Design the fixed half of a universal joint from which a robot's leg hangs. All heights are above the joint's centre.

- A round spigot, 9.97 mm across, enters from above. Its tip is at 14 mm and its shoulder at 27 mm. It has a 4 mm screw seat in its side at 21 mm, facing the way the pin is to run, which must set this part's angle.
- A level, greased 5 mm pin, 18 mm long, turns in this part. It passes through a centre block 10 mm wide.
- The leg's half is 18 mm across and solid from 11.5 mm outward along its own axis. It must lean 80 degrees to both sides about the pin. Its two ears, flush with its 18 mm, hold the centre block and end 4 mm past the joint's centre.
- The leg pulls with up to 120 N, of which up to 70 N acts square to the spigot.
- Indoors, slow movement. Five are made a year.

Room for the lean decides the shape. The leg's half rises highest at the ends of its ears, to √(9² + 4²) = 9.8 mm at a lean of 66 degrees, so the hub starts at 11.5 mm, and below it only two ears remain, 8 mm wide with 3 mm root radii.

The hub is 18 mm across, as long as the pin, with a 10 mm bore for the spigot. An M4 set screw at 21 mm stands in the spigot's seat and fixes the angle.

The slot between the ears is 10.1 mm, for the 10 mm block. That leaves ears at least 3 mm thick. If one ear takes all 70 N sideways, its root sees 6 x 70 x 11.5 / (8 x 3²) = 67 MPa.

Beside the pin hole only 1.5 mm of metal is left, and the pin turns there, so I choose 42CrMo4 over aluminium. The blank is turned, then slotted and profiled, and both ears are reamed in line.

CAD program (build123d, mm):

```python
"""Upper yoke."""

from build123d import *

Y = Vector(0, 1, 0)
Z = Vector(0, 0, 1)
SIDES = (-1, 1)
TOP = (Align.CENTER, Align.CENTER, Align.MAX)
LEAD_IN = 0.3
DOWEL_FREE = 0.03
YOKE_D, YOKE_L, YOKE_BORE, YOKE_SLOT, YOKE_FLOOR, EAR_W, EAR_ROOT, YOKE_SCREW = 18, 27, 10, 10.1, 11.5, 8, 3, 21
THICK_PIN = 5
EAR_LEAD_IN = 0.5


def on(at, z_dir=Z, x_dir=None):
    return Location(Plane(origin=at, x_dir=x_dir, z_dir=z_dir))


def half_section(points):
    """A turned piece's section, from (radius, z) corners."""
    return Plane.XZ * Face(Wire.make_polygon(points))


def lead_in(d, size=LEAD_IN):
    """The chamfer at the mouth of a hole that goes down from z = 0."""
    Cone(d / 2 - size, d / 2 + size, 2 * size, align=TOP, mode=Mode.SUBTRACT)


def bore(d, depth):
    Cylinder(d / 2, depth, align=TOP, mode=Mode.SUBTRACT)


def tap(d, depth):
    """A metric thread, plain at its major diameter."""
    bore(d, depth)


pin_hole = THICK_PIN + DOWEL_FREE

r, c = YOKE_D / 2, LEAD_IN
with BuildPart() as part:
    revolve(half_section([(YOKE_BORE / 2, -EAR_W / 2), (r, -EAR_W / 2), (r, YOKE_L - c), (r - c, YOKE_L), (YOKE_BORE / 2 + c, YOKE_L), (YOKE_BORE / 2, YOKE_L - c)]), Axis.Z)
    with Locations((0, 0, YOKE_FLOOR)):
        Box(YOKE_D, YOKE_SLOT, YOKE_L, align=TOP, mode=Mode.SUBTRACT)
    with BuildSketch(Plane.XZ):
        with Locations(*[(s * (EAR_W + YOKE_D) / 2, YOKE_FLOOR - YOKE_L / 2) for s in SIDES]):
            RectangleRounded(YOKE_D, YOKE_L, EAR_ROOT)
        Rectangle(YOKE_D, YOKE_D, align=(Align.CENTER, Align.MAX))
        Circle(EAR_W / 2, mode=Mode.SUBTRACT)
        Circle(pin_hole / 2)
    extrude(amount=YOKE_D, both=True, mode=Mode.SUBTRACT)
    with Locations(*[on((0, s * r, 0), s * Y, Z) for s in SIDES]):
        lead_in(pin_hole, EAR_LEAD_IN)
    with Locations(on((0, r, YOKE_SCREW), Y)):
        tap(4, r)

result = part.part
```
